- Upper half of a spring strut for an AGV wheel: it hangs from a pivot, seats the spring and guides the lower half's rod. Datum: pivot axis, distances downward, strut extended.
- Pivot: 14 mm journal with a bought bush, 16 mm outside and 25 mm long, in a gap 28.4 mm wide between a 22 mm collar and a 20 mm washer, both round the pivot axis.
- Overhead: a flat plate, 13 mm above the pivot axis. The strut leans 10° from square to it when extended, and 11.4° at full stroke.
- Spring: 35 mm outside, 21 mm inside, upper end at 21 mm.
- Rod: 9.92 mm diameter, top at 42 mm. An M6 cap screw and 12 mm washer, fitted from above, keep it captive.
- Stroke: 18 mm, then a rubber ring on the rod must be met. Its top is at 90 mm and it is 17 mm across.
- Load: 3.0 kN at peak. No oil damping.
- 800 a year.

Everything but the eye lies on one axis, so the sleeve is turned from C45 and then nickel-plated. Two flats make the head 28 mm wide for its gap, and the cross bore of 16 mm takes the bush. The head ends 10 mm above the pivot axis with a 2 mm chamfer, and so clears the plate by 0.5 mm where it leans most.

A 13 mm bore runs down from the top, through the eye, to a lip at 42 mm. The retaining screw goes in this way before the bush is pressed in, and its washer rests on the lip. At full stroke the screw's head still stays 8 mm below the bush.

Under the lip, 30 mm of 10 mm bore guides the rod with 0.08 mm of clearance. The sleeve ends at 72 mm, which meets the rubber ring after exactly 18 mm.

A 34 mm collar seats the spring at 21 mm, and a short 20 mm step centres its coil. Below that the tube slims to 17 mm, clear of the moving coils.

CAD program (CadQuery, mm):

```python
"""Shock sleeve. The upper half of a shock; its eye is the y axis."""

import cadquery as cq

EDGE = 0.5
EYE_BORE = 16
EYE_W = 28
SLEEVE_HEAD, SLEEVE_TOP, SLEEVE_NECK, SLEEVE_COLLAR, SLEEVE_SEAT = 31, 10, 14, 34, 21
SPRING_GUIDE, SLEEVE_GUIDE_L, SLEEVE_TUBE, SLEEVE_L = 20, 6, 17, 72
SLEEVE_BORE = 13
SLEEVE_LIP = 42
PLUNGER_D = 10


def chamfered(corners):
    """The (radius, z) outline of a half section, from its corners (diameter, z) or (diameter, z, chamfer)."""
    spots, outline = [cq.Vector(c[0] / 2, c[1]) for c in corners], []
    for k, corner in enumerate(corners):
        beside = (spots[k - 1], spots[(k + 1) % len(spots)])
        outline += [spots[k] + (p - spots[k]).normalized() * corner[2] for p in beside] if len(corner) > 2 else [spots[k]]
    return [(p.x, p.y) for p in outline]


SLEEVE = [(PLUNGER_D, -SLEEVE_L, 0.3), (SLEEVE_TUBE, -SLEEVE_L, EDGE), (SLEEVE_TUBE, -SLEEVE_SEAT - SLEEVE_GUIDE_L), (SPRING_GUIDE, -SLEEVE_SEAT - SLEEVE_GUIDE_L, EDGE), (SPRING_GUIDE, -SLEEVE_SEAT),
          (SLEEVE_COLLAR, -SLEEVE_SEAT, EDGE), (SLEEVE_COLLAR, -SLEEVE_NECK, EDGE), (SLEEVE_HEAD, -SLEEVE_NECK), (SLEEVE_HEAD, SLEEVE_TOP, 2), (SLEEVE_BORE, SLEEVE_TOP), (SLEEVE_BORE, -SLEEVE_LIP), (PLUNGER_D, -SLEEVE_LIP)]

flats = (
    cq.Workplane("XY", origin=(0, 0, -SLEEVE_NECK))
    .pushPoints([(0, side * EYE_W) for side in (-1, 1)])
    .rect(SLEEVE_COLLAR, EYE_W)
    .extrude(SLEEVE_NECK + SLEEVE_TOP)
)
eye = cq.Workplane("XZ").circle(EYE_BORE / 2).extrude(EYE_W, both=True)

sleeve = (
    cq.Workplane("XZ")
    .polyline(chamfered(SLEEVE))
    .close()
    .revolve(360, (0, 0, 0), (0, 1, 0))
    .cut(flats)
    .cut(eye)
)

result = sleeve
```
